When a carriage is off its rail, nothing but this piece stops the two upper rows of balls from dropping into the empty channel. It carries only their weight and handling knocks.

Positions in mm: x from the rail's centre, z from the carriage's underside.
- Balls: 4 mm, centred at x ±10, z 12.5; they must roll freely past.
- Steel body: 50.5 long; channel roof at z 15.5, 18.8 wide. The raceways' lower edges are at x ±10.4, z 10.41.
- Rail: top at z 12.9, not to be touched.
- End caps: a seat in each, x ±5.1, z 14.1 to 15.5, 2.5 deep from the steel's end face.
- It is slid in from one end before the second cap goes on.
- Grease, -10 to 80 °C.
- One per carriage, 200,000 a year.

The space between rail and roof is 2.6 mm high, so the retainer is a flat frame 2.2 mm thick and 18.2 mm wide. It clears the rail by 0.3 mm and the roof by 0.1 mm. Acetal resists grease and lets the balls slide; it is moulded with the parting at the flat top.

Each long edge has a ball face of 2.15 mm radius, 0.15 mm clear of the balls. Its lower edge stands 3.70 mm from the raceway's edge, too narrow for a 4 mm ball.

The frame is 49.9 mm long. At 80 °C it outgrows the steel by about 0.3 mm, and 0.6 mm is free. Tabs 10 mm wide and 1.2 mm thick reach 2 mm into the caps and carry it. Three windows of 10 × 13 mm take out the unused middle, and 0.3 mm chamfers at the tips ease it in.

The model, in CadQuery:

```python
"""Upper retainer."""

import cadquery as cq

RAIL_H = 17.5
RAIL_GAP = 4.6
RAIL_TOP = RAIL_H - RAIL_GAP
RAIL_PLAY = 0.3  # between the rail and the plastic pieces
BALL_D = 4
ROW_X, ROW_DZ, MID_Z = 10, 3.3, 9.2
LOOPS = [(side, level) for side in (1, -1) for level in (1, -1)]
BODY_L = 50.5
ROOF_X = 9.4
ROOF_Z = 15.5
LEAD_IN = 0.3  # chamfer at the tabs' tips
PLAY = 0.1
RETAINER_L, BALL_PLAY = BODY_L - 0.6, 0.15  # acetal outgrows the body by 0.3 at 80 C
TONGUE_L = 2
UPPER_TAB_W, UPPER_TAB_T = 10, 1.2
WINDOWS, WINDOW_W, WINDOW_L, WINDOW_PITCH = 3, 10, 13, 16
ROWS = [(side * ROW_X, MID_Z + level * ROW_DZ) for side, level in LOOPS]


def tip_edges(retainer, flat):
    """The edges round both tips of a retainer, except those at the height of its flat face."""
    return retainer.faces("<Y or >Y").edges().filter(lambda edge: abs(edge.Center().z - flat) > PLAY)


top = ROOF_Z - PLAY
balls = cq.Workplane("XZ").pushPoints(ROWS).circle(BALL_D / 2 + BALL_PLAY).extrude(BODY_L / 2, both=True)
tab = cq.Workplane("XY").workplane(offset=top).rect(UPPER_TAB_W, BODY_L + 2 * TONGUE_L).extrude(-UPPER_TAB_T)
windows = (
    cq.Workplane("XY")
    .rarray(1, WINDOW_PITCH, 1, WINDOWS)
    .rect(WINDOW_W, WINDOW_L)
    .extrude(ROOF_Z)
    .edges("|Z")
    .fillet(2)
)

frame = (
    cq.Workplane("XY", origin=(0, 0, RAIL_TOP + RAIL_PLAY))
    .box(2 * (ROOF_X - 3 * PLAY), RETAINER_L, top - RAIL_TOP - RAIL_PLAY, centered=(True, True, False))
    .cut(balls)
    .union(tab)
)
frame = tip_edges(frame, top).chamfer(LEAD_IN)

result = frame.cut(windows)
```
